Inboard of each rear motor of a spraying and lifting drone, a speed controller hangs under the arm. A two-piece box encloses both, split on the upright plane through the arm's axis. This is the half that takes the screws' threads.

Places are given from the arm's axis at the controller's middle: along the arm, outward positive, then upward.

- Arm: a round tube of 50 mm, which the closed box must grip.
- Controller: finned, 136 mm long, 33 mm wide, reaching 56 mm below the axis.
- Screws: four thread-forming screws of 3.5 × 9.5 mm, at (±66, 32) and (±68, −64) mm. Their heads seat 2.4 mm from the seam in the other half.
- The motor's pod begins 90 mm outward.
- The rotor's wash comes straight down and must cool the controller in air of 40 °C.
- Rain and spray must drain out.
- 40,000 a year.

A drained, ribless shell at this volume is an injection moulding. Nylon with 30 % glass stays stiff beside a hot controller. The wall is 2.4 mm, with 2° of draft from the seam.

The box is plain-sided, 164 mm long without its collars and 116 mm high, and this half is 33 mm deep. That leaves about 14 mm of air between controller and side wall.

Eight slots in the roof and eight in the floor let the wash pass through, and the floor slots drain the box. They are 9 mm wide and run 22 mm in from the seam, open at the seam itself, so ribs on the mould's core form them without slides. Three small vents near the inboard end add air there.

Screw bosses the full depth of the shell would sink and warp. Wells from outside bring the skin to 8 mm from the seam instead, and leave short bosses with 2.8 mm pilot holes.

The tube seats are set so that 0.4 mm stays open between the halves; the screws then clamp the tube.

The model, in CadQuery:

```python
"""Controller box boss half. x runs outward along the arm and y upward; the seam is z = 0, the finished half lies at negative z, and the arm's axis runs at z = 0.2."""

import math
import cadquery as cq

TAPPING_PILOT = 2.8  # for 3.5 mm thread-forming screws
DRAFT = 2
SLOPE = math.tan(math.radians(DRAFT))
TUBE_D = 50
SHELL_WALL = 2.4
GUARD_SLIT = 0.4  # between the halves, so that they grip the tube
BOX = ((-90, 84), [(-66, 32), (66, 32), (-68, -64), (68, -64)], [([(-82, -76, 12), (82, -76, 9), (82, 40, 9), (-82, 40, 12)], 33, 5)])
GUARD_BOSS = 8
BOX_VENTS, BOX_VENT_X = (-54, -45, -36), (-79, -73)
BOX_SLOTS, BOX_SLOT_PITCH, BOX_SLOT_W, BOX_SLOT_DEEP, BOX_SLOT_Z, BOX_SLOT_DRAFT = 4, 13, 9, 22, (-82, 46), 4  # through roof and floor, on each side of a middle rib
WELL_D = 8


def outline(workplane, corners, by):
    """Draws a rounded rectangle with every side moved inward."""
    (x0, y0, r0), (x1, _, r1), (_, y1, _), _ = corners
    x0, y0, x1, y1 = x0 + by, y0 + by, x1 - by, y1 - by
    r0, r1 = r0 - by, r1 - by
    return (
        workplane.moveTo(x0 + r0, y0)
        .lineTo(x1 - r1, y0)
        .tangentArcPoint((x1, y0 + r1), relative=False)
        .lineTo(x1, y1 - r1)
        .tangentArcPoint((x1 - r1, y1), relative=False)
        .lineTo(x0 + r0, y1)
        .tangentArcPoint((x0, y1 - r0), relative=False)
        .lineTo(x0, y0 + r0)
        .tangentArcPoint((x0 + r0, y0), relative=False)
        .close()
    )


def tapered_block(width, height, depth, lean, origin):
    """A rectangular block with draft: it has its full size at its origin, and shrinks toward depth."""
    by = 2 * abs(depth) * lean
    return (
        cq.Workplane("XY", origin=origin)
        .rect(width, height)
        .workplane(offset=depth)
        .rect(width - by, height - by)
        .loft(ruled=True)
    )


def cones(places, z, d, length, taper):
    """Round bosses or holes; their radius grows by taper for each millimetre."""
    cone = cq.Solid.makeCone(d / 2, d / 2 + taper * length, length)
    return cq.Workplane("XY", origin=(0, 0, z)).pushPoints(places).eachpoint(lambda loc: cone.moved(loc), True)


def cover_body(cover, inset):
    """Half the controller's box as a solid, seam on z = 0."""
    (inboard, outboard), screws, bulges = cover
    tube = cq.Solid.makeCylinder(
        TUBE_D / 2 + SHELL_WALL - inset,
        outboard - inboard,
        cq.Vector(inboard, 0, -GUARD_SLIT / 2),
        cq.Vector(1, 0, 0),
    )
    ends = (
        cq.Workplane("XZ")
        .polyline([(outboard, 0), (outboard - TUBE_D * SLOPE, TUBE_D), (inboard + TUBE_D * SLOPE, TUBE_D), (inboard, 0)])
        .close()
        .extrude(TUBE_D, both=True)
    )
    body = cq.Workplane(obj=tube).intersect(ends)
    for corners, half, radius in bulges:
        height = half - inset
        base = outline(cq.Workplane("XY"), corners, inset).workplane(offset=height)
        bulge = outline(base, corners, inset + height * SLOPE).loft(ruled=True)
        body = body.union(bulge.faces(">Z").edges().fillet(radius - inset))
    # wells for screws, down to the boss height over the seam
    return body.cut(cones(screws, GUARD_BOSS - inset, WELL_D + 1.4 * inset, 80, SLOPE / 2))


def cover_half(cover):
    screws = cover[1]
    pilots = cq.Workplane("XY").pushPoints(screws).circle(TAPPING_PILOT / 2).extrude(GUARD_BOSS + 1)
    return (
        cover_body(cover, 0)
        .cut(cover_body(cover, SHELL_WALL))
        .union(cones(screws, 0, 7, GUARD_BOSS - 1, SLOPE))
        .cut(pilots)
    )


def box_slots():
    """The way of the rotor's wash through a box. The slots are open to the seam, so they draw with the core."""
    low, high = BOX_SLOT_Z
    slot = (
        tapered_block(BOX_SLOT_W, high - low, BOX_SLOT_DEEP, math.tan(math.radians(BOX_SLOT_DRAFT)), (0, (low + high) / 2, 0))
        .faces(">Z")
        .edges()
        .fillet(2)
        .val()
    )
    places = [(side * (k + 1) * BOX_SLOT_PITCH, 0) for side in (1, -1) for k in range(BOX_SLOTS)]
    return cq.Workplane("XY").pushPoints(places).eachpoint(lambda loc: slot.moved(loc), True)


def box_half():
    """Plain-sided; cooling air comes in at its roof and its inboard end, and leaves through its floor, with any water."""
    box = cover_half(BOX)
    left, right = BOX_VENT_X
    for y in BOX_VENTS:
        box = box.cut(tapered_block(right - left, 5, -12, SLOPE, ((left + right) / 2, y + 2.5, 34)))
    return box.cut(box_slots())


result = box_half().mirror("XY")
```
